Please design the half-frame for our portable generator. Two identical halves, one turned end for end, meet at mid-length and form the whole frame, so we need 60,000 a year.

Measure from the ground and from the frame's middle. The base runs lie on centre-lines 444 mm apart and 73 mm up, and end at the middle, where they join the other half. The uprights stand on centre-lines 290 mm out. An outlet panel 536 mm long sits between the uprights on one side. Its face slopes inward about 10° from 387 mm up, and the frame should follow that slope and guard it. The fuel cap tops out at 562 mm and must not be the highest point; the shelf above is at 650 mm.

Two people lift the full set, 76 kg, by the top of its two ends. It lives outdoors. Each extra forming tool costs us half a shift.

One tube can do all of this without a joint inside the half. I use 25.4 x 1.5 mm S235, CNC bent, with six bends at a single 65 mm radius, so one die does them all. That radius is over two and a half diameters. The shortest straight between bends is about 107 mm, which leaves the clamp a good grip.

From the middle the tube runs out along the base, turns up, leans in 10° at 387 mm beside the panel, and crosses the top on a centre-line at 552 mm. Its upper surface is then at 565 mm, 3 mm above the fuel cap.

Each lifter carries 373 N on a top bar 386 mm long: 36 N·m over 636 mm³ gives 57 MPa, a quarter of yield. The base ends are cut square for a plain butt weld to the other half. Powder coat goes on after welding.

The part in OpenSCAD (millimetres):

```openscad
// Hoop. x = 0 is at the uprights' centre-lines, so the frame's middle, where the halves meet, is at x = -290; z = 0 is the ground.

$fn = 96;

TUBE = 25.4;
TUBE_WALL = 1.5;
BEND_R = 65;
FRAME_X = 290;
FRAME_Y = 222;
LEAN = 10;
BASE_Z = 73;
KINK_Z = 387;
TOP_Z = 552;
BEND_STEP = 2;  // degrees per facet along a bend

function upright_y(z) = FRAME_Y - (z - KINK_Z) * tan(LEAN);

HOOP_SIDE = [
    [-FRAME_X, FRAME_Y, BASE_Z],
    [0, FRAME_Y, BASE_Z],
    [0, FRAME_Y, KINK_Z],
    [0, upright_y(TOP_Z), TOP_Z]
];
HOOP = concat(HOOP_SIDE, [for (p = reversed(HOOP_SIDE)) [p.x, -p.y, p.z]]);
d = TUBE;
wall = TUBE_WALL;
radius = BEND_R;

function reversed(list) = [for (i = [len(list) - 1 : -1 : 0]) list[i]];

function unit(v) = v / norm(v);

// Vector v turned about a unit axis through the origin.
function turn(v, axis, angle) =
    v * cos(angle) + cross(axis, v) * sin(angle) + axis * (axis * v) * (1 - cos(angle));

// Circle across the x axis, where the tube starts.
function ring(r) = [for (k = [0 : $fn - 1]) let (a = 360 * k / $fn) [0, r * cos(a), r * sin(a)]];

// Rings along the polyline through the points, with an arc at each inner corner.
function bent_path(points, radius, section, i = 0) =
    i == 0 || i == len(points) - 1
    ? concat(
        [[for (p = section) points[i] + p]],
        i == 0 ? bent_path(points, radius, section, 1) : []
    )
    : let (
        corner = points[i],
        u = unit(corner - points[i - 1]),
        v = unit(points[i + 1] - corner),
        angle = acos(u * v),
        axis = unit(cross(u, v)),
        setback = radius * tan(angle / 2),
        bend_start = corner - u * setback,
        centre = bend_start + radius * cross(axis, u),
        steps = ceil(angle / BEND_STEP)
    )
    concat(
        [for (k = [0 : steps])
            [for (p = section) centre + turn(bend_start - centre + p, axis, angle * k / steps)]],
        bent_path(points, radius, [for (p = section) turn(p, axis, angle)], i + 1)
    );

// Skin over a closed loop of rings.
module skin(rings) {
    n = len(rings);
    m = len(rings[0]);
    polyhedron(
        points = [for (r = rings) for (p = r) p],
        faces = [
            for (i = [0 : n - 1]) for (k = [0 : m - 1])
                let (j = (i + 1) % n, l = (k + 1) % m)
                [i * m + k, j * m + k, j * m + l, i * m + l]
        ],
        convexity = 8
    );
}

// Out along the outside of the tube and back along its bore.
skin(concat(
    bent_path(HOOP, radius, ring(d / 2)),
    reversed(bent_path(HOOP, radius, ring(d / 2 - wall)))
));
```
